Where a busway joint clamps the end of a hollow copper conductor, something must fill the hollow so that the two legs do not fold together. The legs are 3 mm apart; measured from the tip and from the open lower edge, the hollow is 42 mm long and 24.6 mm high with 1 mm corner radii at its top, and two 3 mm rivets cross it at 7 and 20 mm from the tip, 12 mm up. The joint squeezes the last 40 mm for good, in room air that may be damp, and 100,000 pieces a year are needed.

The part only bears compression, so it need not be copper. I blank it from 3 mm aluminium 5052-H32 strip, whose stock thickness sets the thickness of the finished end. Tumbling takes off the burrs that would hold the legs apart, and tin plating keeps bare aluminium off the copper in damp air.

The blank is 42 mm long and 23 mm high. It sits 0.5 mm inside the lower edge and 1.1 mm under the crown, clear of the corner radii. About 840 mm² of its face lies under the joint's 40 mm, so each kilonewton of clamping adds only 1.2 MPa.

The inner rivet has a 3.2 mm hole. The outer one lies at the end of a notch, 7 mm deep and 9 mm high, that opens at the tip. Corners are rounded to 1 mm.

The part in FreeCAD (millimetres):

```python
"""Spacer. Origin: at the conductor's tip, 13.5 mm below its open lower edge. The first rivet lies in its notch."""

import FreeCAD as App
import Part
from FreeCAD import Vector

PRESSED_L = 42
RIVET_Z = 25.5
RIVETS = (7, 20)  # from the tip
SPACER_T, SPACER_BOTTOM, SPACER_TOP, NOTCH_H = 3, 14, 37, 9
SPACER_L, SPACER_HOLE, SPACER_R = PRESSED_L, 3.2, 1
NOTCH = [(0, RIVET_Z + NOTCH_H / 2), (RIVETS[0], RIVET_Z + NOTCH_H / 2), (RIVETS[0], RIVET_Z - NOTCH_H / 2), (0, RIVET_Z - NOTCH_H / 2)]
SPACER_OUTLINE = [(0, SPACER_BOTTOM), (SPACER_L, SPACER_BOTTOM), (SPACER_L, SPACER_TOP), (0, SPACER_TOP), *NOTCH]

# Drawn flat in XY, then stood up: x to y, y to z, z to x
points = [Vector(y, z, -SPACER_T / 2) for y, z in SPACER_OUTLINE]
outline = Part.makePolygon(points + points[:1])
blank = Part.Face(outline).extrude(Vector(0, 0, SPACER_T))
corners = [e for e in blank.Edges if abs(e.tangentAt(e.FirstParameter).z) > 0.99]
blank = blank.makeFillet(SPACER_R, corners)

holes = [
    Part.makeCylinder(SPACER_HOLE / 2, 2 * SPACER_T, Vector(y, RIVET_Z, -SPACER_T))
    for y in RIVETS
]
spacer = blank.cut(holes)
spacer.Placement = App.Placement(Vector(0, 0, 0), App.Rotation(Vector(1, 1, 1), 120))

result = spacer
Part.show(result)
```
